Seal the joint between a flat lid and the rear rim of a robot's elbow box.

From the middle of the opening, the rim's outer edge is 125 × 138 mm with 10 mm bevelled corners, and its top and bottom edges are crowned by 1.3 mm. The wall is 6 mm thick. Four M4 screws pass through at ±45 mm across and ±62 mm up, each into a round boss 14 mm across that bulges into the opening. The lid is 3 mm aluminium, and at the screws the gap closes to 0.85 mm when they are tight.

Oil, grease and coolant splash reach the joint. The lid comes off for service, and motors and connectors must pass through the opening. We build 400 arms a year, one seal in each.

Oil and coolant point to nitrile rubber. I take it as 1.5 mm closed-cell sponge, which is squeezed by 0.7 mm, or 47%, at the screws. A plotter's knife cuts it, because most nitrile sponge contains PVC, which gives off acid fumes under a laser.

Between the screws, solid 1 mm sheet would fall short. At the 15% squeeze that the gap gives it, solid nitrile pushes back with at least 0.6 MPa, or 3.4 N per mm of band. Over the 124 mm between two screws that would bow the lid by about 1 mm, even with half its width to stiffen each side, so the middle of each side would keep almost no squeeze and coolant could seep in. Soft sponge pushes back with about 0.15 MPa, which bows the lid by less than 0.3 mm and leaves at least 0.4 mm of squeeze.

Sponge is too soft to stop the lid. Each hole is therefore 9 mm wide and takes an M4 washer, 0.8 mm thick, which the screw clamps between lid and boss, within 0.05 mm of the gap in the brief. The seal and its four washers are hung on the lid's screws, and go on with the lid.

The seal follows the rim as a band about 5.7 mm wide. Its outer edge lies 0.3 mm inside the rim's, and its inner edge follows the wall, so the opening stays free for motors and connectors.

The screws need more than the band. Their centres at ±62 mm lie about 1 mm inside the opening's edge, so each hole would break out through a plain band's inner edge. I add a round pad of 13 mm at each screw, which sits on the 14 mm boss and leaves 2 mm of sponge round the 9 mm hole toward the inside, still more than the sponge is thick.

The part in OpenSCAD (millimetres):

```openscad
// Elbow lid gasket.

$fn = 96;

DRAFT = 1.2;
SLOPE = tan(DRAFT);
WALL = 7;
WASHER = [4.3, 9, 0.8];  // M4, ISO 7089: one lies in each hole and stops the lid
GASKET = 1.5;  // closed-cell nitrile sponge, before it is squeezed
ELBOW_HALF = 62.5;
ELBOW_HIGH = 69;  // at the rear
ELBOW_BEVEL = 10;
ELBOW_LID_SCREWS = [90, 124];
CORNER = 5;
pad = 13;
eps = 0.01;

module grid(w, h) {
    for (i = [-1, 1], j = [-1, 1])
        translate([i * w / 2, j * h / 2]) children();
}

// The bevelled square of the elbow box, with a sharp ridge at mid-width.
module elbow_section(inset = 0) {
    h = ELBOW_HIGH - inset;
    w = ELBOW_HALF - inset;
    b = ELBOW_BEVEL - 0.4 * inset;
    ridge = h + w * SLOPE;
    half = [[w - b, -h], [w, b - h], [w, h - b], [w - b, h], [0, ridge]];
    hull() {
        offset(r = CORNER) offset(delta = -CORNER)
            polygon(concat(half, [for (p = half) -p]));
        // keeps the ridge sharp
        polygon([[0, ridge], [-1, 0], [0, -ridge], [1, 0]]);
    }
}

module window() {
    difference() {
        elbow_section(WALL - 1);
        grid(ELBOW_LID_SCREWS[0], ELBOW_LID_SCREWS[1]) circle(d = pad);
    }
}

difference() {
    linear_extrude(GASKET) elbow_section(0.3);
    translate([0, 0, -eps]) linear_extrude(GASKET + 2 * eps) {
        window();
        grid(ELBOW_LID_SCREWS[0], ELBOW_LID_SCREWS[1]) circle(d = WASHER[1]);
    }
}
```
